- The clear window over the digits on a robotic mower's control panel.
- The panel's plate is 2.8 mm thick, with a window 54 mm wide and 21 mm long. Its upper face may be recessed round the window to suit the pane.
- Holes for the keys begin 5 mm behind the window's rear edge.
- A self-adhesive film, 0.15 mm thick, covers pane and keys. It reaches 6 mm beyond the window's front edge and must lie flat.
- Fingers press on it, and rain stands on the film; no water may get through the window.
- 20,000 a year.

Any step under so thin a film would show and let it lift, so the pane must lie flush, in a recess as deep as pane and adhesive together. For a 1 mm pane on 0.1 mm tape that is 1.1 mm, which leaves 1.7 mm of the plate beneath as a ledge. A recess of only 1 mm would leave the pane 0.1 mm proud.

The overlap is 2.5 mm all round, which makes the pane 59 × 26 mm. That gives the adhesive rim an unbroken band to seal on. A wider lap would eat into the 5 mm between window and key holes, where just over 2 mm of full-thickness plate remains. Corners of 3.5 mm radius keep the band's width even round the bends.

A flat piece with no features needs no mould: it is die cut from clear sheet. I take polycarbonate because it cuts without cracking and survives a hard finger or a dropped tool, where acrylic could split.

The part in build123d (millimetres):

```python
"""Display pane. The mower's front is toward -y; the origin lies on its centre line, 83 mm behind the window's rear edge, level with the pane's underside."""

import math
from build123d import *

DISPLAY_WINDOW = [(27, -104, 1), (27, -83, 1)]
PANE_LAP, PANE_T = 2.5, 1


def both(points):
    """The left half of an outline, or the left ones of some places, and their mirror image."""
    return [*points, *((-p[0], *p[1:]) for p in reversed(points) if p[0])]


def bends(corners, grow):
    """Corners (x, y, radius), anticlockwise and moved outward by grow, each as its point, its radius and the ways in and out."""
    if sum(a[0] * b[1] - a[1] * b[0] for a, b in zip(corners, corners[1:] + corners[:1])) < 0:
        corners = corners[::-1]
    for before, here, after in zip(corners[-1:] + corners[:-1], corners, corners[1:] + corners[:1]):
        point = Vector(here[:2])
        come, go = (point - Vector(before[:2])).normalized(), (Vector(after[:2]) - point).normalized()
        out = Vector(come.Y + go.Y, -come.X - go.X) / (1 + come.dot(go))
        yield point + out * grow, here[2] and max(here[2] + grow * math.copysign(1, come.cross(go).Z), 0.3), come, go


def outline(corners, grow=0):
    """A closed wire through corners (x, y, radius), moved outward by grow."""
    turns = []
    for point, radius, come, go in bends(corners, grow):
        run = radius * math.tan(abs(math.atan2(come.cross(go).Z, come.dot(go))) / 2)
        turns.append((point - come * run, come, point + go * run))
    edges = []
    for (start, way, end), following in zip(turns, turns[1:] + turns[:1]):
        if (end - start).length > 1e-6:
            edges.append(Edge.make_tangent_arc(start, way, end))
        edges.append(Edge.make_line(end, following[0]))
    return Wire(edges)


with BuildPart() as pane:
    with BuildSketch():
        add(Face(outline(both(DISPLAY_WINDOW), PANE_LAP)))
    extrude(amount=PANE_T)

result = pane.part
```
